A small diaphragm pump hums inside the bedside unit of a rehabilitation glove. This part lies between pump and case, keeps the hum out of the case and holds the pump in place.

- Pump motor: a round can, 24.4 mm in diameter and 31 mm long, lying level. Terminals are at its rear end, and a 27 mm head follows at the front. The whole pump weighs 62 g.
- Case: two half-round cradles with a 28.8 mm bore, each 1.3 mm thick, centred 4 and 25 mm from the can's rear end.
- When the case is shut, a rib 14 mm wide presses from above, 14.4 mm over the motor's axis and 7.8 mm from the can's rear.
- The pump must not rattle or turn, also after a fall from a table.
- It is fitted by hand, before the pump goes into the case; 30,000 a year.

Between can and cradle there is (28.8 - 24.4) / 2 = 2.2 mm all round. A foam 3 mm thick fills that with 0.8 mm of squeeze, firm enough to hold the pump and soft enough to keep metal off plastic. The rib above leaves the same 2.2 mm, so the pump is gripped from below and above once the case is shut.

I make it a plain strip of foam with adhesive on both faces, cut on a steel-rule die and wrapped round the can. The inner face holds the can. The outer one sticks to the cradles, and its liner comes off just before the pump goes into the case: the 27 mm head would pass their 28.8 mm bore, so no shoulder stops the pump lengthwise. A moulded rubber boot would need a tool and do no more. The strip is 27 mm wide: it covers both cradles and the rib, and leaves about 2 mm free at the terminals and at the head.

Wrapped, it stops about 3.5 mm short of closing, so its ends never overlap into a lump. The gap goes to one side, about 55° from the top, where neither cradle nor rib touches the foam. The model draws it on top, so the sleeve is turned that far as it is fitted. On top the gap would lie right under the rib, whose flat tip meets the foam over only 2 x √(15.2² - 14.4²) = 9.7 mm: the gap, 4.8 mm wide at the foam's outside, would take half of that and leave 0.6 mm of squeeze at most.

One need is still missed: a fall on the case's end can tear the pump loose. The foam is bonded to the cradles over only two edges of about 43 x 1.3 mm, 112 mm² in all. Good foam tape shears at about 0.5 N/mm², so that holds some 56 N. From a table 0.75 m high the pump brings 0.062 x 9.81 x 0.75 = 0.46 J, and to stop it within 3 mm takes about 150 N. So the case must get two stops, braced by gussets and 1 mm clear of the pump: one behind the can and one ahead of the head, both low enough to clear terminals and hoses. They don't touch the pump while it runs, and in a fall they catch it before the foam has sheared by half its thickness.

The model, in CadQuery:

```python
"""Pump sleeve, wrapped as on the can, with its gap on top. Y runs toward the pump's head and starts 2 mm ahead of the can's rear end;
the motor's axis lies at x = 0, z = 12."""

import math
import cadquery as cq

MOTOR_D = 24.4
SLEEVE_THICK = 3.0
SLEEVE_WIDTH = 27.0

SLEEVE_WRAP = 176
FOLD = SLEEVE_WRAP - 8
INNER_R = MOTOR_D / 2 - 0.2
OUTER_R = INNER_R + SLEEVE_THICK
FLAT = 0.25  # half the width of the flat base
END = 1.0  # straight length after the fold


def spot(radius, angle, run=0):
    """Where a point of the wing lies: degrees up the fold, then a straight run along its tangent."""
    a = math.radians(angle)
    return (FLAT + radius * math.sin(a) + run * math.cos(a),
            INNER_R - radius * math.cos(a) + run * math.sin(a))


# half of the strip, from the middle of its base to the gap, then its mirror image
result = (
    cq.Workplane("XZ")
    .moveTo(0, 0)
    .lineTo(FLAT, 0)
    .threePointArc(spot(INNER_R, FOLD / 2), spot(INNER_R, FOLD))
    .lineTo(*spot(INNER_R, FOLD, END))
    .lineTo(*spot(OUTER_R, FOLD, END))
    .lineTo(*spot(OUTER_R, FOLD))
    .threePointArc(spot(OUTER_R, FOLD / 2), (FLAT, -SLEEVE_THICK))
    .lineTo(0, -SLEEVE_THICK)
    .close()
    .extrude(-SLEEVE_WIDTH)
    .mirror("YZ", union=True)
)
```
